This pinion drives the output wheel of a steering servo and is the most heavily loaded small gear in it. It turns on a fixed, hardened 2.5 mm pin at up to about 420 rpm, in grease. Taking the top of the gear below as zero, the output wheel lies from 0.15 to 5.15 mm and can rise 0.1. It has 41 teeth of module 0.4, shift -0.5, at 10.8 mm centres. A separate driving wheel, 3 mm thick with a 4.5 mm bore, must be carried from 5.4 to 8.4 mm and must not slip. The gearbox ceiling is at 8.75 mm. At stall 1.43 N m passes from that wheel to the teeth, with 517 N at the mesh. Yearly need: 1,500 pieces.

With 517 N on the teeth and a pin through the middle, the metal between bore and tooth root matters most. Thirteen teeth with shift +0.5 give a 4.6 mm root over a 2.53 mm bore, so 1.03 mm of wall remains. Stainless 420, hardened to 54 HRC, suits the load and the damp.

The blank is turned and reamed in one chucking, then hobbed. The stub for the wheel is 4.53 mm across, just under the tooth root, so the hob runs out over it. After hardening it is ground and pressed 0.03 mm tight into the wheel, up to the ends of the teeth.

The toothed length is 5.25 mm, which covers the output wheel even when it rises. A 3.4 mm nose, 0.15 mm high, takes the thrust below. The stub is 3.15 mm long, so its end stands 0.15 mm above the wheel as the upper thrust face and leaves 0.2 mm of end play.

The model, in CadQuery:

```python
"""Third pinion, drawn upside down: z = 0 is the stub's end, 8.55 mm above the brief's zero, and the nose is at the top.

Names that begin with Z_ are heights in the servo, above the underside of its case.
"""

from math import acos, cos, pi, radians, sin, tan
import cadquery as cq

SMALL_LEAD_IN = 0.15
MODULE = 0.4
COUNT = 13
SHIFT = 0.5
PRESSURE_ANGLE = 20
BACKLASH = 0.02
FACE_1, FACE_2, FACE_3, OUTPUT_FACE = 1.2, 1.6, 3, 5
GAP = 0.35
NOSE_D = 3.4
NOSE = 0.15
SHAFT_PLAY = 0.1  # end play of the output shaft
Z_DECK = 21.8  # floor of the gear room
Z_WHEEL_1 = Z_DECK + NOSE
Z_WHEEL_1_TOP = Z_WHEEL_1 + FACE_1
Z_WHEEL_2 = Z_WHEEL_1_TOP + GAP
Z_WHEEL_2_TOP = Z_WHEEL_2 + FACE_2
Z_OUTPUT_WHEEL = Z_WHEEL_2_TOP + 2 * NOSE
Z_OUTPUT_WHEEL_TOP = Z_OUTPUT_WHEEL + OUTPUT_FACE
Z_WHEEL_3 = Z_OUTPUT_WHEEL_TOP + SHAFT_PLAY + NOSE
CENTRE_PIN_D = 2.5
PIN_PLAY = 0.03
STUB_D = 4.5
STUB_PRESS = 0.03
STUB_LENGTH = FACE_3 + NOSE  # its end is the upper thrust face
TEETH_3 = Z_WHEEL_3 - Z_OUTPUT_WHEEL


def polar(r, angle):
    return r * cos(angle), r * sin(angle)


def half_tooth(r):
    """Half the angle that an involute tooth covers at radius r."""
    pressure, pitch_r = radians(PRESSURE_ANGLE), MODULE * COUNT / 2
    thick = MODULE * (pi / 2 + 2 * SHIFT * tan(pressure)) - BACKLASH
    roll = acos(min(pitch_r * cos(pressure) / r, 1))
    return thick / (2 * pitch_r) + (tan(pressure) - pressure) - (tan(roll) - roll)


def gear_outline(z):
    """Involute teeth at height z, the first along +x."""
    root = MODULE * (COUNT - 2.5 + 2 * SHIFT) / 2
    tip = MODULE * (COUNT + 2 + 2 * SHIFT) / 2
    foot = MODULE * COUNT / 2 * cos(radians(PRESSURE_ANGLE))
    radii = [foot + (tip - foot) * (k / 4) ** 1.5 for k in range(5)]
    step, wide, narrow = 2 * pi / COUNT, half_tooth(foot), half_tooth(tip)
    outline = cq.Workplane("XY", origin=(0, 0, z)).moveTo(*polar(root, -wide))
    for k in range(COUNT):
        a = k * step
        outline = (
            outline.lineTo(*polar(foot, a - wide))
            .spline([polar(r, a - half_tooth(r)) for r in radii[1:]], includeCurrent=True)
            .threePointArc(polar(tip, a), polar(tip, a + narrow))
            .spline([polar(r, a + half_tooth(r)) for r in radii[-2::-1]], includeCurrent=True)
            .lineTo(*polar(root, a + wide))
            .threePointArc(polar(root, a + step / 2), polar(root, a + step - wide))
        )
    return outline.close()


length = STUB_LENGTH + TEETH_3 + NOSE
stub = cq.Workplane("XY").circle((STUB_D + STUB_PRESS) / 2).extrude(STUB_LENGTH)
teeth = gear_outline(STUB_LENGTH).extrude(TEETH_3)
nose = cq.Workplane("XY", origin=(0, 0, length - NOSE)).circle(NOSE_D / 2).extrude(NOSE)

gear = (
    stub.union(teeth)
    .union(nose)
    .cut(cq.Workplane("XY").circle((CENTRE_PIN_D + PIN_PLAY) / 2).extrude(length))
)
# the stub's rim and the lower mouth of the bore
gear = gear.faces("<Z").edges().chamfer(SMALL_LEAD_IN)
# the upper mouth of the bore
gear = gear.faces(">Z").edges(cq.selectors.RadiusNthSelector(0)).chamfer(SMALL_LEAD_IN)

result = gear
```
